A thin rolled cover, made in a left and a right half, needs something at its top edge that keeps its curve and takes the lid's screws. The cover encloses a robot goalkeeper. One piece should serve both halves, so 400 are needed a year.

Datum: the drum's middle; x toward the half's flank, y to the rear, mm.
- Cover: aluminium 1.5 thick, 460 × 420 outside; flats at y ±210 to x 62, corners R120 through 35°, flanks R228, with a 2 mm flat between each corner and flank. Front and rear are alike.
- Lid: lies on top, with M4 screws at (56, −197) and (77, 196).
- A front strip inside the cover reaches to x 44, and a rear panel to x 62; keep clear of both.
- An M4 earth stud at (217, 0) bonds the half to the chassis.
- The lid is often removed for service.

The rib is a flat ring segment whose outer edge is the cover's inner outline. Laser cutting gives that curve exactly, so the rib also corrects the rolled sheet when the two are welded. It is 5052, like the cover, for a sound weld, and 3 mm thick.

It is 18.5 mm wide, enough for the lid's nuts. These are self-clinching M4 nuts in 5.4 mm holes: they stand up to repeated opening better than threads in soft aluminium, and can't drop into the machine.

The front end stops at x 47, 3 mm from the strip, and the rear end at x 66, 4 mm from the panel. The piece is flat, so turned over it fits the other half; only the side from which the nuts and the earth stud are pressed in changes. A 4 mm hole takes the earth stud.

The part in CadQuery (millimetres):

```python
"""Shell rib."""

import math
import cadquery as cq

DRUM_W, DRUM_D = 460, 420  # depth
BLEND_R, BLEND_ANGLE = 120, 35
LAND = 2  # flat between two rolled radii
BLEND_SIN, BLEND_COS = math.sin(math.radians(BLEND_ANGLE)), math.cos(math.radians(BLEND_ANGLE))
FLANK_R = (DRUM_D / 2 - BLEND_R * (1 - BLEND_COS) - LAND * BLEND_SIN) / BLEND_COS
FLAT_X = DRUM_W / 2 - BLEND_R * BLEND_SIN - LAND * BLEND_COS - FLANK_R * (1 - BLEND_SIN)
SHELL_T = 1.5
CLINCH_HOLE = {3: 4.2, 4: 5.4}
RIB_W, RIB_T, RIB_FRONT, RIB_BACK, RIB_LINE = 20, 3, 47, 66, 13
RIB_EARTH_X = DRUM_W / 2 - RIB_LINE
EARTH_D = 4


def sin(angle):
    return math.sin(math.radians(angle))


def cos(angle):
    return math.cos(math.radians(angle))


def on_blend(angle, inset=0):
    """A point of the drum's front right corner."""
    return FLAT_X + (BLEND_R - inset) * sin(angle), BLEND_R - DRUM_D / 2 - (BLEND_R - inset) * cos(angle)


def rear_of(at):
    return at[0], -at[1]


LID_HOLES = [(RIB_FRONT + 9, RIB_LINE - DRUM_D / 2), rear_of(on_blend(8, RIB_LINE))]


def drum_plan(inset=0):
    """The right half of the drum's outline."""
    front = (FLAT_X, inset - DRUM_D / 2)
    blend_mid = on_blend(BLEND_ANGLE / 2, inset)
    blend = on_blend(BLEND_ANGLE, inset)
    land = (blend[0] + LAND * BLEND_COS, blend[1] + LAND * BLEND_SIN)
    return (
        cq.Workplane("XY")
        .moveTo(0, inset - DRUM_D / 2)
        .lineTo(*front)
        .threePointArc(blend_mid, blend)
        .lineTo(*land)
        .threePointArc((DRUM_W / 2 - inset, 0), rear_of(land))
        .lineTo(*rear_of(blend))
        .threePointArc(rear_of(blend_mid), rear_of(front))
        .lineTo(0, DRUM_D / 2 - inset)
        .close()
    )


def rib_blank():
    """Stitch-welded into the top of a cover half, the rib keeps the curve and takes the lid's screws."""
    span = (
        cq.Workplane("XY")
        .polyline([(RIB_FRONT, -DRUM_D), (DRUM_W, -DRUM_D), (DRUM_W, DRUM_D), (RIB_BACK, DRUM_D), (RIB_BACK, 0), (RIB_FRONT, 0)])
        .close()
        .extrude(RIB_T)
    )
    return drum_plan(SHELL_T).extrude(RIB_T).cut(drum_plan(RIB_W).extrude(RIB_T)).intersect(span)


rib = (
    rib_blank()
    .faces(">Z")
    .workplane(origin=(0, 0, 0))
    .pushPoints(LID_HOLES)
    .hole(CLINCH_HOLE[4])
    .faces(">Z")
    .workplane(origin=(0, 0, 0))
    .pushPoints([(RIB_EARTH_X, 0)])
    .hole(EARTH_D)
)

result = rib
```
